- Covers the battery opening on top of a drone and comes off at every battery change.
- Datum: the body's deck and its centre.
- Round upstand on the deck: outer radius 181, 8 mm high, drawing in slightly.
- Foam gasket round it: radius 181 to 186, 5 mm thick, to be squeezed to 3.5.
- Battery corners reach radius 146 at height 31.5; the straps reach height 33.
- Two toggle latches, front and rear, pull the lid down. Each catch needs two 3.2 mm rivets, 10 mm apart, at radius 179 and height 18, pointing 22 degrees above level.
- No flight load; rain, sun, rotor wash, -10 to 50 °C.
- 100 a year.

A cover 365 mm across, at 100 a year, suits vacuum forming over one tool. ASA stands sunlight, and a 1 mm skin is enough because only air and latches load it.

The edge sits at height 3.5 to set the gasket's squeeze. Its inside clears the upstand by about 0.6 mm, so the lid centres itself as it drops on. A round shoulder of 51 mm radius rises into a shallow crown at height 64. This clears the battery's corners and gives the sheet an easy draw.

A broad thin crown would drum in the rotor wash, so an X is sunk 3.5 mm into it, with a low rib along each branch. The X's sloping flanks and rounded bays let the part leave the tool. A raised disc marks the centre.

Four 3.3 mm holes for the catches are drilled after forming.

CAD program (build123d, mm):

```python
"""Lid. The deck, the brief's datum, lies at z = 442."""

import functools
import math
from build123d import *

SEALED_RIVET_HOLE = 3.3
WAIST_Z = 387
DECK_Z = 442
WAIST_R = 205
DECK_R = 189
LID_Z, LID_TOP, LID_WALL = 445.5, 506, 1
LID_EDGE_R, LID_EDGE_AT = 51, (131.5, 442)  # the lid's shoulder and its centre
CROSS_ANGLE, CROSS_END, CROSS_HALF, CROSS_DEEP, CROSS_DRAFT, CROSS_END_DRAFT, CROSS_BAY = 49, 169, 22.5, 3.5, 40, 72, 42
CROSS_RIB_HALF, CROSS_RIB_H, CROSS_RIB_END = 14, 1.5, 161
DISC_D = 68
LATCH_LEAN = 22
LATCH_HOLES = [-8, -22]
LATCH_REACH = 17
CATCH_HOLE_X = 7
CATCH_PITCH = 10
DOWN = (Align.CENTER, Align.CENTER, Align.MAX)


def bulge(width, height):
    """The radius of an arc that starts upright and draws in by width over height."""
    return (width**2 + height**2) / (2 * width)


def flank_place(angle, lean):
    """On the upper shell's flank, where it leans in by lean; x runs up, z points outward."""
    radius = bulge(WAIST_R - DECK_R, DECK_Z - WAIST_Z)
    return Rot(0, 0, angle) * Pos(WAIST_R - radius, 0, WAIST_Z) * Rot(0, 90 - lean, 0) * Pos(0, 0, radius) * Rot(0, 0, 180)


def latch_place(angle):
    """x runs up the body's flank from the lever's pivot, z points outward."""
    return flank_place(angle, LATCH_LEAN) * Pos(-sum(LATCH_HOLES) / 2, 0, 0)


@functools.cache
def dome(inset, bottom):
    """The lid's plain shape, from the height bottom up: a crown that runs into a round shoulder."""
    (r, z), rise = LID_EDGE_AT, LID_TOP - LID_EDGE_AT[1] - LID_EDGE_R
    drop = (r * r - rise * rise) / (2 * rise)  # of the crown's centre under the shoulder's
    lean, edge = math.atan2(r, drop), LID_EDGE_R - inset
    blend, foot = (r + edge * math.sin(lean), z + edge * math.cos(lean)), (r + math.sqrt(edge**2 - (LID_Z - 1 - z) ** 2), LID_Z - 1)
    with BuildPart() as part:
        with BuildSketch(Plane.XZ):
            with BuildLine():
                RadiusArc((0, LID_TOP - inset), blend, drop + rise + edge)
                RadiusArc(blend, foot, edge)
                Polyline(foot, (foot[0] + 0.04 * (foot[1] - bottom), bottom), (0, bottom), (0, LID_TOP - inset))
            make_face()
        revolve(axis=Axis.Z)
    return part.part


def branches(half_width, end, draft, end_draft, bay):
    """An X with drafted flanks and round bays between its branches; the sizes hold at the level of the lid's shoulder."""
    level = LID_EDGE_AT[1] + 0.7 * LID_EDGE_R
    with BuildPart() as cross:
        for dz in (-22, 35):
            grow, run = (dz * math.tan(math.radians(angle)) for angle in (draft, end_draft))
            with BuildSketch(Plane.XY.offset(level + dz)) as outline:
                for turn in (CROSS_ANGLE, -CROSS_ANGLE):
                    Rectangle(2 * (end + run), 2 * (half_width + grow), rotation=turn)
                if bay:
                    fillet(outline.vertices().sort_by_distance((0, 0, 0))[:4], bay - grow)
        loft(ruled=True)
    return cross.part


@functools.cache
def lid_form(inset, bottom):
    """The solid under the lid's outer skin, or with inset under its inner one."""
    with BuildPart() as recess:
        add(branches(CROSS_HALF + 1.05 * inset, CROSS_END + 3 * inset, CROSS_DRAFT, CROSS_END_DRAFT, CROSS_BAY - 1.05 * inset))
        add(dome(inset + CROSS_DEEP, bottom), mode=Mode.SUBTRACT)
    with BuildPart() as ribs:
        add(branches(CROSS_RIB_HALF - 0.7 * inset, CROSS_RIB_END - 0.8 * inset, -8, -8, 0))
        add(dome(inset + CROSS_DEEP - CROSS_RIB_H, bottom), mode=Mode.INTERSECT)
    with BuildPart() as form:
        add(dome(inset, bottom))
        add(recess.part, mode=Mode.SUBTRACT)
        add(ribs.part)
        with Locations((0, 0, LID_TOP - inset)):
            Cone(DISC_D / 2 + 4 - 0.3 * inset, DISC_D / 2 - 1 - 0.3 * inset, 7, align=DOWN)
    return form.part


CATCH_RIVETS = [latch_place(a) * Pos(LATCH_REACH + CATCH_HOLE_X, end * CATCH_PITCH / 2, 1) for a in (0, 180) for end in (-1, 1)]

with BuildPart() as lid:
    add(lid_form(0, LID_Z - 5))
    add(lid_form(LID_WALL, LID_Z - 10), mode=Mode.SUBTRACT)
    split(bisect_by=Plane.XY.offset(LID_Z), keep=Keep.TOP)
    with Locations(*CATCH_RIVETS):
        Cylinder(SEALED_RIVET_HOLE / 2, 10, align=DOWN, mode=Mode.SUBTRACT)

result = lid.part
```
